This white cover closes the back of an indoor robot from 347 to 1,140 mm above the floor, meets the front cover on the mid-plane, and comes off for service; 200 are needed a year. The datum is 795 mm up on the back, which leans forward 8°: a flat panel behind it carries a hatch of 190 × 360 mm at 70 below, a camera pane of 110 × 36 at 310 below, a 40 mm stop button at 160 above with a 20 mm button 60 mm beside it, and a 30 mm switch and 20 mm socket at 294 below, 80 and 76 mm to the sides, while a fuse door of 150 × 76 sits at 391 below. M4 screws enter the panel at (±109, 70, -100 and -270) and eight fixings along the edges, four a side: 13 mm behind the mid-plane at 495, 725 and 950 mm above the floor, and 62 mm behind it at 360. Any of the screws can be up to 3 mm off its place, and the neck's 132 mm foam ring is squeezed 2 mm.

A large, shallow, open shape at 200 a year suits vacuum forming in white ABS, with a 3.2 mm wall and 2.6° of draft. The openings are routed afterwards, so none of them complicates the tool.

The controls sit on the panel, not on the cover. The cover therefore only needs windows that pass over them: 44 mm for the stop button, 36 for the switch, 28 for the socket and the small button. It comes off without a wire being unplugged. Hatch, fuse door and camera pane get 0.6 mm of gap all round.

A formed cover is never exact, and the fixings can be 3 mm off. All 14 screw holes are therefore 10 mm for M4 screws: (10 - 4) / 2 = 3 mm in every direction, with a 20 mm washer to hide the hole: 3 mm off, it still reaches 20 / 2 - 3 = 7 mm from the hole's middle, past the edge at 5. A standard wide M4 washer, 12 mm across, would not. Six of them hold the flat against the panel, and eight hold the edges so that the seams can't gape. At the top, the edge of a 128 mm hole squeezes the foam ring.

The model, in build123d:

```python
"""Rear shell. The origin is on the floor under the middle of the neck: X to the right as seen from the front, Y to the rear, Z up. BACK lies at the brief's datum."""

import functools
import math
from build123d import *

FRONT, REAR = -1, 1
SIDES = (-1, 1)
HANDS = ((1, "left", -1), (2, "right", 1))
BEHIND = (0, 1, 0)
LEFT = (-1, 0, 0)


def pair(x, y=0):
    return [(side * x, y) for side in SIDES]


def grown(size, by):
    """A rounded rectangle of width, height and corner radius, larger all round."""
    return size[0] + 2 * by, size[1] + 2 * by, size[2] + by


COVER_HOLE = 10  # an M4 screw can be set 3 off its middle, and the screw's washer still hides the hole; the screw is tightened to 0.5 N m
LEAN = 8
SCREEN_Z, CHEST_Y = 795, 195
WALL = 3.2
SEAM = 0.6
SKIN_DRAFT = 2.6


def chest_y(z):
    """How far the flat of the chest, and that of the back, stands from the middle."""
    return CHEST_Y - (z - SCREEN_Z) * math.tan(math.radians(LEAN))


BODY_ROWS = (
    (74, 220, 232, 90, 90), (100, 250, 252, 90, 90), (120, 264, 261, 90, 90), (150, 279, 266, 88, 88),
    (200, 290, 268, 84, 84), (270, 294, 265, 84, 84), (350, 294, chest_y(350), 92, 92), (420, 292, chest_y(420), 108, 112),
    (490, 289, chest_y(490), 127, 125), (560, 285, chest_y(560), 140, 125), (690, 274, chest_y(690), 140, 125),
    (820, 257, chest_y(820), 140, 125), (900, 241, chest_y(900), 140, 123), (980, 219, chest_y(980), 140, 112),
    (1035, 196, chest_y(1035), 140, 96), (1080, 167, 149, 104, 69), (1115, 126, 122, 52, 40),
    (1133, 82, 81, 21, 19), (1145, 32, 32, 10, 10))
WAIST_Z = 347
SHOULDER_Z = 1140
BACK = Plane((0, CHEST_Y, SCREEN_Z), LEFT, Vector(BEHIND).rotate(Axis.X, LEAN))
CAMERA_WINDOW = (104, 30, 8)
HOOD_WALL = 3
PANE = grown(CAMERA_WINDOW, HOOD_WALL)
PANE_OPENING = grown(PANE, SEAM)
HATCH, HATCH_AT = (190, 360, 24), -70
HATCH_OPENING = grown(HATCH, SEAM)
DOOR = (150, 76, 12)
DOOR_AT = -391
DOOR_OPENING = grown(DOOR, SEAM)
REAR_SCREWS = [at for y in (-270, -100, 70) for at in pair(109, y)]
STOP_AT, RELEASE_AT, SWITCH_AT, SOCKET_AT, REAR_CAMERA_AT = (0, 160), (60, 160), (-80, -294), (76, -294), (0, -310)
CONTROL_WINDOWS = ((STOP_AT, 44), (SWITCH_AT, 36), (SOCKET_AT, 28), (RELEASE_AT, 28))
LUG_TURN = 14
SHELL_SCREW_Z = 360
SEAM_STRIPS = {"Lower": (400, 590), "Middle": (630, 820), "Upper": (855, 1045)}  # from, to
STRIP_SCREW = 13
NECK_HOLE = 128


def row_at(rows, share):
    """The row at a share of the way up the outline, on curves that never overshoot the given rows."""
    steps = [math.hypot(b[0] - a[0], b[1] - a[1]) for a, b in zip(rows, rows[1:])]
    rates = [[(v - u) / h for u, v in zip(a, b)] for a, b, h in zip(rows, rows[1:], steps)]
    inner = [[2 * p * q / (p + q) if p * q > 0 else 0 for p, q in zip(a, b)] for a, b in zip(rates, rates[1:])]
    slopes = [rates[0], *inner, rates[-1]]
    run, k = share * sum(steps), 0
    while k < len(steps) - 1 and run > steps[k]:
        run, k = run - steps[k], k + 1
    t, h = run / steps[k], steps[k]
    return [(1 + 2 * t) * (1 - t) ** 2 * a + t * (1 - t) ** 2 * h * p + t * t * (3 - 2 * t) * b + t * t * (t - 1) * h * q
            for a, b, p, q in zip(rows[k], rows[k + 1], slopes[k], slopes[k + 1])]


def skin_point(rows, side, share, turn, inset=0):
    """A point of the right flank, from the seam (turn 0) to the flat (turn 90), inset under the surface."""
    z, half, depth, front_flat, rear_flat = row_at(rows, share)
    flat = front_flat if side == FRONT else rear_flat
    lean = max(row[2] for row in rows) * math.tan(math.radians(SKIN_DRAFT))
    sin, cos = math.sin(math.radians(turn)), math.cos(math.radians(turn))
    point = Vector(flat + (half - flat - lean * sin) * cos, side * depth * sin, z)
    if inset:
        up = skin_point(rows, side, share + 0.001, turn) - skin_point(rows, side, share - 0.001, turn)
        along = skin_point(rows, side, share, turn + 0.1) - skin_point(rows, side, share, turn - 0.1)
        point += up.cross(along).normalized() * side * inset
    return point


def share_at(rows, z):
    low, high = 0, 1
    while high - low > 1e-8:
        middle = (low + high) / 2
        low, high = (middle, high) if row_at(rows, middle)[0] < z else (low, middle)
    return low


def skin_plane(side, z, turn, hand=1):
    """The plane that touches the body's skin there; hand 0 is the middle of the flat."""
    outer, inner = (skin_point(BODY_ROWS, side, share_at(BODY_ROWS, z), turn, inset) for inset in (0, 1))
    out = outer - inner
    return Plane((hand * outer.X, outer.Y, z), (-out.Y, hand * out.X, 0), (hand * out.X, out.Y, out.Z))


def seam_plane(strip, hand):
    """Where a rear cover is screwed to a seam strip."""
    z = sum(SEAM_STRIPS[strip]) / 2
    depth = row_at(BODY_ROWS, share_at(BODY_ROWS, z))[2]
    return skin_plane(REAR, z, math.degrees(math.asin(STRIP_SCREW / depth)), hand)


@functools.cache
def skin(rows, side, inset=0):
    """The front or rear half of a sculpted body, reaching a little past the seam."""
    sections, count = [], 2 * len(rows) + 6
    for k in (0, 0.3, *range(1, count), count - 0.3, count):
        points = [skin_point(rows, side, k / count, turn, inset) for turn in range(-10, 91, 10)]
        if k in (0, count):
            points = [Vector(p.X, p.Y, points[5].Z) for p in points]
        ways = [points[1] * 2 - points[0] * 1.5 - points[2] * 0.5, Vector(points[-1].X - points[-2].X, 0, 0)]
        right = Edge.make_spline(points, ways, parameters=list(range(len(points))), scale=False)
        left = right.mirror(Plane.YZ)
        sections.append(Wire([right, Edge.make_line(right @ 1, left @ 1), left, Edge.make_line(left @ 0, right @ 0)]))
    return Solid.make_loft(sections)


def holes(plane, points, d, depth):
    with Locations(*[plane.location * Pos(*point) for point in points]):
        Hole(d / 2, depth)


def window(plane, centres, size, depth):
    """Rounded openings: width, height and corner radius, or a slot of width and height."""
    with BuildSketch(plane) as sketch:
        with Locations(*centres):
            if len(size) == 3:
                RectangleRounded(*size)
            else:
                SlotOverall(max(size), min(size), rotation=90 * (size[1] > size[0]))
    extrude(sketch.sketch, depth, both=True, mode=Mode.SUBTRACT)


def level(z):
    return Plane.XY.offset(z)


TURNED = Rot(0, 0, 180)
SHELL_SEATS = {**{f"Flank lug {name}-1": TURNED * skin_plane(FRONT, SHELL_SCREW_Z, LUG_TURN, hand).location for _, name, hand in HANDS},
               **{f"{strip} strip-{k}": seam_plane(strip, hand).location for strip in SEAM_STRIPS for k, _, hand in HANDS}}


def half_shell(side, bottom, top, gap=SEAM / 2):
    add(skin(BODY_ROWS, side))
    split(bisect_by=Plane((0, side * gap, 0), z_dir=(0, side, 0)))
    split(bisect_by=level(bottom))
    split(bisect_by=level(top), keep=Keep.BOTTOM)
    add(skin(BODY_ROWS, side, WALL), mode=Mode.SUBTRACT)


with BuildPart() as shell:
    half_shell(REAR, WAIST_Z + SEAM, SHOULDER_Z)
    holes(level(SHOULDER_Z), [(0, 0)], NECK_HOLE, 20)
    window(BACK, [(0, HATCH_AT)], HATCH_OPENING, 10)
    window(BACK, [(0, DOOR_AT)], DOOR_OPENING, 10)
    window(BACK, [REAR_CAMERA_AT], PANE_OPENING, 10)
    for at, d in CONTROL_WINDOWS:
        holes(BACK, [at], d, 10)
    holes(BACK, REAR_SCREWS, COVER_HOLE, 10)
    with Locations(*SHELL_SEATS.values()):
        Hole(COVER_HOLE / 2, 2 * WALL)

result = shell.part
```
